- Root of a removable arm on a vertical ram, by which an air cylinder takes part of the ram's weight.
- Datum: the centre of a flat steel pad on the ram, 150 mm wide and 100 mm high, which can be threaded anywhere.
- The arm's upright web, 15 mm thick, meets the plate on its centre line from 110 mm below to 20 mm above the datum.
- A shelf runs to one side of the web; its top lies 33.5 mm below the datum.
- The cylinder pulls 2.7 kN upward, 118 mm out from the pad and 145 mm to the side. Its rod fits with play.
- One per machine, 12 a year.

The web reaches lower than the pad, so the plate does too: it is 150 mm wide and runs from 115 mm below the datum to 50 mm above, 5 mm past the web's root. The pad backs its upper part.

The pull sits 145 mm to the side and twists the joint with 0.39 kN m. Four M12 screws on 100 x 52 mm share it at about 1.8 kN each, plus 0.7 kN of direct load, which their clamping friction holds. The 118 mm reach pulls on the lower two with about 3 kN each.

The pattern sits 7 mm above the datum. Centred on it, the lower screw heads would run into the shelf; raised, they clear it by 5.5 mm.

The plate is laser cut from 15 mm S355 and drilled 13.5 mm, and the web and shelf are welded to it. Nothing needs machining, as the cylinder's rod finds its own place.

The model, in CadQuery:

```python
"""Arm plate."""

import cadquery as cq

BOTH = (-1, 1)


def grid(dx, dy, x=0, y=0):
    """The four corners of a hole pattern."""
    return [(x + i * dx / 2, y + j * dy / 2) for i in BOTH for j in BOTH]


CLEAR = {3: 3.2, 4: 4.5, 5: 5.5, 6: 6.6, 8: 9, 10: 11, 12: 13.5, 14: 16, 16: 17.5, 20: 22}
ARM_Z = 2085
ARM_PLATE, ARM_LOW = (150, 165, 15), 1970
ARM_SCREWS = grid(100, 52, 0, 7)

plate = (
    cq.Workplane("XY")
    .center(0, ARM_LOW + ARM_PLATE[1] / 2 - ARM_Z)
    .rect(ARM_PLATE[0], ARM_PLATE[1])
    .extrude(ARM_PLATE[2])
)
holes = (
    cq.Workplane("XY")
    .pushPoints(ARM_SCREWS)
    .circle(CLEAR[12] / 2)
    .extrude(ARM_PLATE[2])
)

result = plate.cut(holes)
```
